- Holds the outer ring of a robot joint's crossed roller bearing in its gear housing. Heights z run from the output seam into the joint.
- Bearing: 40 × 65 × 10, from z 7.3 to 17.3; its inner ring, up to Ø50, turns. The gear housing grips it only from z 12.5, where its front face lies.
- A shim ring, Ø57 to Ø64.6, chosen between 0.1 and 0.44 thick, goes in front of the outer ring.
- The joint tilts the bearing with 113 Nm at peak, 64 Nm on average.
- Screw places on Ø78: twelve M3 at 15.5° and every 30°, three M2.5 at 25° and every 120°.
- Twelve screws with Ø5.5 heads come down past this part on Ø76, at 5° and every 30°. Once home, their heads turn with the output, up to z 6. The output's disc ends at z 3.
- Surrounding bore: Ø84.5.
- 900 a year, inside a sealed joint.

To keep a tilted ring seated all round takes a clamping force of 2M/R = 2 × 113 / 0.030 = 7.5 kN at peak. I get it from a springy lip: the 3 mm rim is screwed hard on the gear housing, and a shim standing 0.03 to 0.05 mm proud bends the lip. I estimate 6.5 to 9 kN, still to be tested. The low end is 1 kN short, so the ring could lift at peak. Before any joint is built, the shim must be chosen to stand 0.04 to 0.06 mm proud instead, which by the same estimate gives 7.7 to 10.2 kN. The lip is 3.6 mm thick, and 7075 has the strength for that bending.

It is turned from tube. A Ø65.03 sleeve surrounds the front of the bearing, and the Ø56 bore stays clear of the turning inner ring. In front the outside steps down to Ø68.8 below z 6.5, so the turning screw heads pass with 0.85 mm beside them and 0.5 mm above.

Twelve notches, 8 mm wide, are milled into the rim to let those screws down. The fixing screws sit between them.

The part in CadQuery (millimetres):

```python
"""Large bearing retainer."""

import cadquery as cq

SHIM_ROOM = 0.2
SEAT_PLAY = 0.03
EDGE = 0.4  # broken edge and lead-in
CLEARANCE = {2.5: 2.9, 3: 3.4}
COUNTERBORE = {3: 6}
RETAINER_Z, RETAINER_SKIRT, RETAINER_SEAT, RETAINER_T, NOTCH_W = 3.5, 6.5, 9.5, 3, 8
MAIN_Z = 7.3
GEAR_FRONT = RETAINER_SEAT + RETAINER_T
MOUTH_Z = 18.5
GEAR_PILOT = 5

access_pcd, access_count, access_angle = 76, 12, 5
mouth = 84.5
screws_pcd = 78  # shared by the retainer screws and the bearing screws
main = (40, 65)

race_d = main[1] - 9  # the relief that clears the main bearing's inner ring
notch_r = access_pcd / 2 + 0.5  # to the centre of a notch's round end


def outline(corners):
    """The (radius, z) points of a turned section from its corners (diameter, z, chamfer)."""
    points, out = [cq.Vector(c[0] / 2, c[1]) for c in corners], []
    for k, corner in enumerate(corners):
        here, sides = points[k], (points[k - 1], points[(k + 1) % len(points)])
        out += [here + (side - here).normalized() * corner[2] for side in sides] if corner[2:] else [here]
    return [(p.x, p.y) for p in out]


def retainer_section():
    """Its rim is screwed hard against the gear housing, and that against the casting. The shim bends its lip to clamp the outer ring: an estimated 7.7 to 10.2 kN when it stands 0.04 to 0.06 proud."""
    lip, skirt = 2 * notch_r - NOTCH_W - 0.2, screws_pcd - COUNTERBORE[3]
    seat, shoulder = main[1] + SEAT_PLAY, MAIN_Z - SHIM_ROOM
    return [
        (race_d, RETAINER_Z, EDGE),
        (lip, RETAINER_Z, EDGE),
        (lip, RETAINER_SKIRT),
        (skirt, RETAINER_SKIRT, 0.2),
        (skirt, RETAINER_SEAT),
        (mouth - 0.4, RETAINER_SEAT),
        (mouth - 0.4, GEAR_FRONT, 0.2),
        (seat, GEAR_FRONT, EDGE),
        (seat, shoulder),
        (race_d, shoulder),
    ]


notches = (
    cq.Workplane("XY")
    .polarArray(notch_r + NOTCH_W / 2, access_angle, 360, access_count)
    .slot2D(2 * NOTCH_W, NOTCH_W)
    .extrude(MOUTH_Z + GEAR_PILOT)
)

result = (
    cq.Workplane("XZ")
    .polyline(outline(retainer_section()))
    .close()
    .revolve(360, (0, 0, 0), (0, 1, 0))
    .cut(notches)
    .copyWorkplane(cq.Workplane("XY", origin=(0, 0, GEAR_FRONT)))
    # retainer screws
    .polarArray(screws_pcd / 2, 15.5, 360, 12)
    .hole(CLEARANCE[3], RETAINER_T)
    # bearing screws
    .polarArray(screws_pcd / 2, 25, 360, 3)
    .hole(CLEARANCE[2.5], RETAINER_T)
)
```
